This nozzle guides the X-ray beam from a tube housing toward the sample. Operators change it by hand to change the beam.

- It holds a straight glass capillary, 3.9 mm outside and 64 mm long.
- It plugs into a reamed 8 mm hole, 7 mm deep, in the housing's lower face. A side screw grips it 4.5 mm above that face.
- It must always seat at the same depth.
- The measured spot is 128 mm below the face. Keep at least 65 mm free above the spot.
- Stray 30 kV radiation must not leave through its wall.
- Nearby parts swing past, so keep it slender: 12 mm across at most.
- 20 a year with the instruments, besides spares.

Brass shields well at 30 kV even when thin, and C360 turns easily, so a slim tube is enough: 8 mm outside with a 4 mm bore, which leaves 2 mm of wall and 0.1 mm of play for the glue round the glass.

A collar, 10 mm across and 2 mm high, stops against the housing and sets the depth. Above it a 7.96 mm spigot goes 6.5 mm into the hole, far enough for the side screw to bear on it. Below, the tip ends 58 mm from the face and leaves 70 mm to the spot.

The bore is 64.5 mm long, sixteen diameters, and must be straight: with 0.1 mm of play, the glass would stick at a step or kink where two holes meet. So it is gun-drilled right through from one end; then the outside is turned against the tailstock. A thicker band near the tip gives fingers a grip, and the end tapers to 6 mm.

The model, in build123d:

```python
"""Collimator. z runs up, away from the sample; the housing's lower face is at z = -230."""

from build123d import *

PLAY = 0.04  # of a spigot in its pilot bore, off the spigot
HOUSING_BOTTOM = -230
COLLIMATOR_D = 8
COLLIMATOR_TIP = -288
CAPILLARY_D = 4


def half_section(points):
    return Face(Wire.make_polygon([(r, 0, z) for r, z in points]))


def turned(points, place=Location(), mode=Mode.ADD):
    """Revolves a profile of (radius, z) points about the z of a place."""
    revolve(half_section(points).moved(place), Axis.Z.located(place), mode=mode)


def collimator_profile():
    r, seat, top = COLLIMATOR_D / 2, (COLLIMATOR_D - PLAY) / 2, HOUSING_BOTTOM + 6.5
    outside = [(seat - 0.3, top), (seat, top - 0.3), (seat, HOUSING_BOTTOM), (r + 1, HOUSING_BOTTOM), (r + 1, HOUSING_BOTTOM - 2), (r, HOUSING_BOTTOM - 3),
               (r, COLLIMATOR_TIP + 15), (r + 0.8, COLLIMATOR_TIP + 13), (r + 0.8, COLLIMATOR_TIP + 3), (r - 1, COLLIMATOR_TIP)]
    return outside, [(CAPILLARY_D / 2, top), (CAPILLARY_D / 2, COLLIMATOR_TIP)]


outside, bore = collimator_profile()
with BuildPart() as part:
    turned(outside + bore[::-1])

result = part.part
```
